A sheet-steel trough hangs close over the road at the front of a sweeper. At each end it has a skid, but the long middle is unprotected. Design the support that takes the knocks there: two per machine, 100 a year. The trough is 1,060 long between the end skids, and the supports stand 175 either side of its middle.

Datum is the trough's axis. Outside, the trough is 175 wide and its bottom lies 87.5 below, with lower corners of 85.5 radius, in 1.5 mm mild steel. The road is 128 below, and the end skids' lower edges are 100 below. A clamp bar slopes down in front; its nearest corner is 105 ahead and 39 below.

The machine drives forward over raised covers and low kerb stones. At worst the whole head, 1.3 kN, comes down on one support. Wet grit, constant scraping.

Thin trough sheet must never touch a stone, so something has to touch first and lift the head over it. I use an upright plate, 6 mm S235, laser-cut and welded under the trough.

Its upper edge follows the trough's outside, so the load spreads along the curve. Its lower edge runs 100 below the axis, level with the end skids and 12.5 below the trough's lowest point. All of them then ride on the same level. The gaps between them are about 350 wide. A straight-fronted cover or kerb wider than that meets a plate or a skid first, but a narrower stone over 40 high can still strike the sheet. So can a round cover: one 400 across, in the middle of a gap, bulges 200 − √(200² − 175²) = 103 ahead of where the plates meet it, and at 45 high they lead the sheet by only about 63. Here two plates miss the need. One more must go in the middle of each gap, five per machine in all. The gaps are then about 170, the same cover bulges only 200 − √(200² − 85²) = 19, and a plate meets it first. The added plate on the right lies under the outlet chute, and its rear must be cut to the chute's flat floor. Stones narrower than the gaps must still be cleared or driven round.

In front the edge rises at about 30° with a 60 radius, so the plate climbs a stone up to about 45 above the road. Higher up the nose is steep and then upright, and a lone stone of that height can catch on it. It reaches 99 ahead of the axis, past the trough's own front and clear of the clamp bar.

Strength is no issue: 1,300 N over the flat run, 65 × 6, is about 3 MPa. On a stone's edge, with only 5 mm of the run touching, it is 1,300 / (5 × 6) = 43 MPa, still far below the steel's 235. The plate's depth is there to be worn away, and mild steel is easily built up again with weld.

CAD program (build123d, mm):

```python
"""Runner. Two stand under the trough, between the skids.
Sketched from the side: x runs to the rear, y is the height above the road, and the trough's axis is at AUGER."""

import math
from build123d import *

STRAP_T = 6
AUGER = (-425, 128)
TROUGH_R = 86
TROUGH_T = 1.5
SKID_Z = 28


def outline(*corners, mode=Mode.ADD):
    """Sketches a polygon; a corner (x, y, r) is rounded."""
    points, edges, ends = [Vector(*c[:2]) for c in corners], [], []
    for k, corner in enumerate(corners):
        here, r = points[k], corner[2] if len(corner) > 2 else 0
        a, b = (points[k - 1] - here).normalized(), (points[(k + 1) % len(points)] - here).normalized()
        half = math.acos(max(-1, min(1, a.dot(b)))) / 2
        ends.append((here + a * (r / math.tan(half)), here + b * (r / math.tan(half))))
        if r:
            edges.append(Edge.make_three_point_arc(ends[-1][0], here + (a + b).normalized() * (r / math.sin(half) - r), ends[-1][1]))
    edges += [Edge.make_line(p[1], q[0]) for p, q in zip(ends, ends[1:] + ends[:1]) if (p[1] - q[0]).length > 1e-6]
    add(Face(Wire(edges)), mode=mode)


TROUGH_BEND = TROUGH_R - 2
SKID = [(-580, 80, 8), (-490, SKID_Z, 60), (-390, SKID_Z, 40)]  # rises at 30 degrees to the front

(y, z), r = AUGER, TROUGH_R + TROUGH_T
with BuildPart() as runner:
    with BuildSketch():
        outline((-524, 96, 3), (-524, 48, 20), *SKID[1:], (-362, 62), (y, z - 30), (y - r + 10, 96))
        with Locations(AUGER):
            RectangleRounded(2 * r, 2 * r, TROUGH_BEND + TROUGH_T, mode=Mode.SUBTRACT)
    extrude(amount=STRAP_T)

result = runner.part
```
